A drone's slide-in battery pack needs its top closed. Datum: pack nose x = 0, aft positive; bay floor z = 0.

- Tray: 23.6 wide, 68 long, walls 1.0, rim at z 12.5. Its aft end is flush with the drone's tail, which bows out to a radius of 82.
- The bay's hooks pass at z 13.65.
- Circuit board in the nose: top face z 5.7, to be clamped at x 11, y ±7.9. Tray posts at x 63.2, y ±7.9 also end at z 5.7. All four places have 1.1 mm pilots below, for 1.4 x 5 screws.
- Power jack at the nose: 10 wide, top at z 9.7, in a notch that is open up to the rim.
- Soft cell: x 16.8 to 58.8, z 2.5 to 11.5. It warms up in flight. A foam pad, 16 wide and 1.5 thick, must be squeezed to 1.1 behind its aft end.
- A latch tongue in the tray's floor, hinged at x 48.5 with its top at z 1.0, is pressed upward under the cell and must not reach it.
- 1 m falls; 100,000 a year.

Only 1.15 mm lies between rim and hooks, so the lid is a flat 1 mm plate and the screw heads have to sink. Four tubes, 5.1 mm across, run down to z 5.7. The heads sit at the bottom of their wells, the front pair of tubes clamps the board, and 5 mm screws are long enough.

Behind the cell a bulkhead hangs from the plate, 1.1 mm from the cell's end, to squeeze the foam. I carry it down to z 2.65 so that it also stops the latch. There the tongue can rise 1.65 mm, which is 1.4 mm at the cell's end, and the cell is 1.5 mm above it: a thin margin, to be checked on first samples.

A short curtain at the nose fills the notch above the jack. Lips inside the tray's long walls centre the lid, and eighteen slots over the cell let heat out. All of this draws in one direction, so it is a plain ABS moulding.

The model, in build123d:

```python
"""Battery lid, drawn in its place in the drone: the pack's nose is at x = -10 and the bay's floor at z = 5.7."""

import math
from build123d import *

WALL = 1.1
FINE_DRAFT = 0.6
CLEAR = 1.6
WELL, TUBE = 3.1, 5.2  # a sunk screw's counterbore and the tube round it
BELLY, SEAM, CROWN = 4.6, 19.5, 32.3
FLOOR = BELLY + WALL
TAIL_X = 58
TAIL_RADIUS = 82
FLANK_LEAN = 2
BOARD_T = 0.8
PACK_X = -10
PACK_HALF = 11.8
PACK_Z = FLOOR
PACK_LID = 18.2
PACK_WALL = 1
PACK_KEY, PACK_LEAD = 2.4, 0.6  # the bevel of its two lower edges, by which it enters one way up only; the lead-in round its nose
PACK_SCREWS, PACK_BOARD_Z = [(x, s * 7.9) for x in (1, 53.2) for s in (1, -1)], 10.6
CELL_X = 6.8
CELL_L = 42
TAPE_W = 16
TAPE_T = 1.5
END_GAP = 1.1
JACK_HALF = 5
JACK_H = 4


def tan(angle):
    return math.tan(math.radians(angle))


def both(half):
    """A whole outline from its half at +y."""
    return [*half, *((x, -y) for x, y in reversed(half))]


def block(outline, z0, z1, lean=0, at=None, inside=0):
    """A drafted prism. The outline holds at height at; going up, each side leans in by its lean; inside moves all sides in."""
    leans = lean if isinstance(lean, list) else [lean] * len(outline)
    sides = list(zip(outline, outline[1:] + outline[:1]))
    turn = math.copysign(1, sum(a[0] * b[1] - a[1] * b[0] for a, b in sides))
    inward = [Vector(turn * (a[1] - b[1]), turn * (b[0] - a[0])).normalized() for a, b in sides]

    def level(z):
        by = [(z - (z0 if at is None else at)) * tan(a) + inside * math.hypot(1, tan(a)) for a in leans]
        corners = []
        for k, (x, y) in enumerate(outline):
            m, n = inward[k - 1], inward[k]
            sine = m.cross(n).Z
            corners.append((x + (by[k - 1] * n.Y - by[k] * m.Y) / sine, y + (by[k] * m.X - by[k - 1] * n.X) / sine, z))
        return corners

    low, high = level(z0), level(z1)
    walls = [[low[k - 1], low[k], high[k], high[k - 1]] for k in range(len(outline))]
    return Solid(Shell([Face(Wire.make_polygon(corners)) for corners in (low, high, *walls)]))


def rib(xs, ys, root, tip, draft=FINE_DRAFT):
    """A box that has its size at height tip and thickens toward height root."""
    outline = [(xs[0], ys[0]), (xs[1], ys[0]), (xs[1], ys[1]), (xs[0], ys[1])]
    return block(outline, min(root, tip), max(root, tip), draft if tip > root else -draft, at=tip)


def peg(at, d, root, tip, draft=FINE_DRAFT):
    """A round boss or core pin that is d across at height tip and thickens toward height root."""
    place = Plane((*at, tip), x_dir=(0, -1, 0) if math.hypot(*at) > 20 else (1, 0, 0), z_dir=(0, 0, root - tip))
    height = abs(root - tip)
    return Solid.make_cone(d / 2, d / 2 + height * tan(draft), height, place) if draft else Solid.make_cylinder(d / 2, height, place)


def arc_wall(x, radius, lean, at, inside=0):
    """All that lies behind the curved nose (x < 0) or ahead of the curved tail."""
    radii = [radius - (z - at) * tan(lean) - inside * math.hypot(1, tan(lean)) for z in (0, CROWN + 2)]
    return Solid.make_cone(*radii, CROWN + 2, Plane((x - math.copysign(radius, x), 0, 0), x_dir=(0, 1, 0), z_dir=(0, 0, 1)))


def both_sides(shape):
    return [shape, shape.mirror(Plane.XZ)]


PACK_BOARD_TOP = PACK_BOARD_Z + BOARD_T
CELL_Z = PACK_Z + PACK_WALL + TAPE_T


def pack_form(z0, z1, inside=0):
    """The pack's outside, whose end is flush with the tail, or the room inside it."""
    outline, top = both([(PACK_X, PACK_HALF), (TAIL_X + 2, PACK_HALF)]), PACK_LID + PACK_WALL
    section = [(y, z) for z, y in both([(PACK_Z, PACK_HALF - PACK_KEY), (PACK_Z + PACK_KEY, PACK_HALF), (top, PACK_HALF)])]
    with BuildPart() as form:
        add(block(outline, z0, z1, -FINE_DRAFT, PACK_LID, inside))
        add(block(both([(2 * PACK_X, PACK_HALF), (2 * TAIL_X, PACK_HALF)]), z0, z1, [-45, 0, -45, 0], PACK_Z + PACK_KEY, inside), mode=Mode.INTERSECT)
        add(arc_wall(TAIL_X, TAIL_RADIUS, -FLANK_LEAN, SEAM, inside), mode=Mode.INTERSECT)
        if not inside:
            add(Plane.YZ * block(section, PACK_X - 1, TAIL_X + 1, -45, PACK_X + PACK_LEAD + 0.1), mode=Mode.INTERSECT)
    return form.part


def lid_wells():
    return [peg(at, WELL, PACK_LID + PACK_WALL + 1, PACK_BOARD_TOP + PACK_WALL) for at in PACK_SCREWS]


wall_x, wall_z = CELL_X + CELL_L + END_GAP, CELL_Z + 0.15
with BuildPart() as lid:
    add(pack_form(PACK_LID, PACK_LID + PACK_WALL))
    add([peg(at, TUBE - 0.1, PACK_LID + 0.5, PACK_BOARD_TOP) for at in PACK_SCREWS])
    add(rib((PACK_X + 0.1, PACK_X + PACK_WALL), (-JACK_HALF, JACK_HALF), PACK_LID + 0.2, PACK_BOARD_TOP + JACK_H + 0.1, 0))
    add(both_sides(rib((CELL_X + 3, CELL_X + CELL_L - 3), (PACK_HALF - PACK_WALL - 1.1, PACK_HALF - PACK_WALL - 0.1), PACK_LID + 0.5, PACK_LID - 0.8, 0)))  # pilot lips
    add(rib((wall_x, wall_x + PACK_WALL), (-TAPE_W / 2 - 0.5, TAPE_W / 2 + 0.5), PACK_LID + 0.5, wall_z))  # the bulkhead behind the cell, which also stops the latch short of it
    chamfer(lid.edges().group_by(Axis.Z)[0].sort_by(Axis.X)[0], 0.5)
    add([*lid_wells(), *(peg(at, CLEAR, PACK_BOARD_Z, PACK_LID, 0) for at in PACK_SCREWS)], mode=Mode.SUBTRACT)
    with BuildSketch(Plane.XY.offset(PACK_LID)):  # vents
        with Locations((CELL_X + CELL_L / 2, 0)):
            with GridLocations(3.6, 9, 9, 2):
                SlotOverall(5.5, 1.3, rotation=90)
    extrude(amount=PACK_WALL, mode=Mode.SUBTRACT)

result = lid.part
```
